This plate is the fixed floor of a robotic camera head and joins it to a tripod or ceiling; places are x/y in mm from the pan axis, y to the rear. A 14 mm tripod bush is pressed in on the axis, a spindle foot 42 across takes four M4 screws from below on a 33 circle, and the shell takes five M3 from above at radius 84.5 (-90, -35, -145, 35, 145°), leaving room to radius 92, y 42, and y 59 beyond x ±59.5. From below, M3 screws hold a panel at ±25/33 and guard blocks at ±37.5/35, which hang beside the plate at x 43 to 53, y 27.8 to 40; a loom clip needs M3 at 30/-9.5, ceiling bolts M5 at ±45/-25 and ±45/20. Four rubber feet, 11 across and 5 high, are glued to the underside at ±66/56 and ±57/-63, for setting the head down. Loads are 75 N, 8 N m overturning and 4 N m twisting, for 2,000 a year.

Everything here is a flat pattern of holes, so the plate is laser-cut from 5 mm 5052-H32 aluminium, then drilled, countersunk and tapped in a jig. The bush's hole is cut small and reamed to 14 H7, as a laser's edge is too rough and tapered for a press fit.

The thickness comes from the threads and screw heads. An M5 ceiling bolt gets 5 mm of thread, one full diameter. An M4 countersink is 2.2 mm deep and leaves 2.8 mm under the spindle. The overturning moment turns with the arm, and is worst along a diagonal of the spindle screws: there it pulls one of them, 33 mm from its opposite, with 8/0.033 = 242 N.

The screws of spindle, panel and guard blocks are countersunk, so the underside lies flat on a tripod or ceiling plate that fits between the feet, within 79 mm of the axis. For a wider plate or a bare ceiling the feet must come off first, as they stand 5 mm proud.

The outline has a radius of 91, which leaves 1 mm to the shell at the underside, and a rear flat at y 41. Two notches start at x ±42.7 and y 26.5, so the guard blocks and their screw heads can hang beside the plate.

The part in CadQuery (millimetres):

```python
"""Base plate."""

from math import cos, radians, sin
import cadquery as cq

FLANGE_R = 94.5
BASE_FLAT, HORN_GAP, HORN_END, HORN_R = 44.5, 57, 61.5, 7
BASE_SCREW_R = 84.5
BASE_SCREW_ANGLES = (-90, -35, -145, 35, 145)
BASE_PLATE_T, BASE_PLATE_INSET = 5, 3.5
CEILING_HOLES = [(x, y) for x in (-45, 45) for y in (-25, 20)]  # M5 for a ceiling mount
BUSH_D = 14
SPINDLE_PCD = 33
GUARD_BLOCK_X = (32, 43, 53)
GUARD_BLOCK_T = 10
GUARD_ANCHOR_X = 37.5
NOTCH_PLAY = 0.3
SHEET_T = 1
BASE_PANEL_Y = 41
BASE_PANEL_SCREWS = [(25, 33), (-25, 33)]
CLIP_REACH = 9.5
BASE_CLIP_X = 30
CLEAR = {3: 3.4, 4: 4.5}  # clearance holes
SUNK = {3: 6.72, 4: 8.96}  # countersinks for ISO 10642


def polar(radius, *angles):
    return [(radius * cos(radians(a)), radius * sin(radians(a))) for a in angles]


def base_blank(inset, thickness):
    gap = (
        cq.Workplane("XY", origin=(0, BASE_FLAT - inset, 0))
        .box(2 * (HORN_GAP + inset), FLANGE_R, thickness, centered=(True, False, False))
    )
    end = (
        cq.Workplane("XY", origin=(0, HORN_END - inset, 0))
        .box(2 * FLANGE_R, FLANGE_R, thickness, centered=(True, False, False))
    )
    return (
        cq.Workplane("XY")
        .circle(FLANGE_R - inset)
        .extrude(thickness)
        .cut(gap)
        .cut(end)
        .edges("|Z")
        .edges(">Y")
        .fillet(HORN_R - inset)
    )


BASE_SCREWS = polar(BASE_SCREW_R, *BASE_SCREW_ANGLES)
SPINDLE_SCREWS = polar(SPINDLE_PCD / 2, 45, 135, 225, 315)
GUARD_BLOCK_Y = BASE_PANEL_Y - SHEET_T - GUARD_BLOCK_T / 2
GUARD_ANCHORS = [(side * GUARD_ANCHOR_X, GUARD_BLOCK_Y) for side in (1, -1)]
BASE_CLIP_SCREWS = [(BASE_CLIP_X, -CLIP_REACH)]

near, far = GUARD_BLOCK_X[1] - NOTCH_PLAY, HORN_GAP + BASE_PLATE_INSET
notches = (  # room for the guard blocks and their screws
    cq.Workplane("XY")
    .pushPoints([((near + far) / 2, BASE_PANEL_Y), (-(near + far) / 2, BASE_PANEL_Y)])
    .rect(far - near, 2 * GUARD_BLOCK_T + 9)
    .extrude(BASE_PLATE_T)
    .edges("|Z")
    .fillet(2.5)
)

plate = (
    base_blank(BASE_PLATE_INSET, BASE_PLATE_T)
    .cut(notches)
    .faces(">Z")
    .workplane(origin=(0, 0, 0))
    .hole(BUSH_D)
    .pushPoints(BASE_SCREWS + BASE_CLIP_SCREWS)
    .hole(3)
    .pushPoints(CEILING_HOLES)
    .hole(5)
)

# countersunk from below, where the workplane's y points to -y
for places, d in ((SPINDLE_SCREWS, 4), (BASE_PANEL_SCREWS + GUARD_ANCHORS, 3)):
    plate = (
        plate.faces("<Z")
        .workplane(origin=(0, 0, 0))
        .pushPoints([(x, -y) for x, y in places])
        .cskHole(CLEAR[d], SUNK[d], 90)
    )

result = plate
```
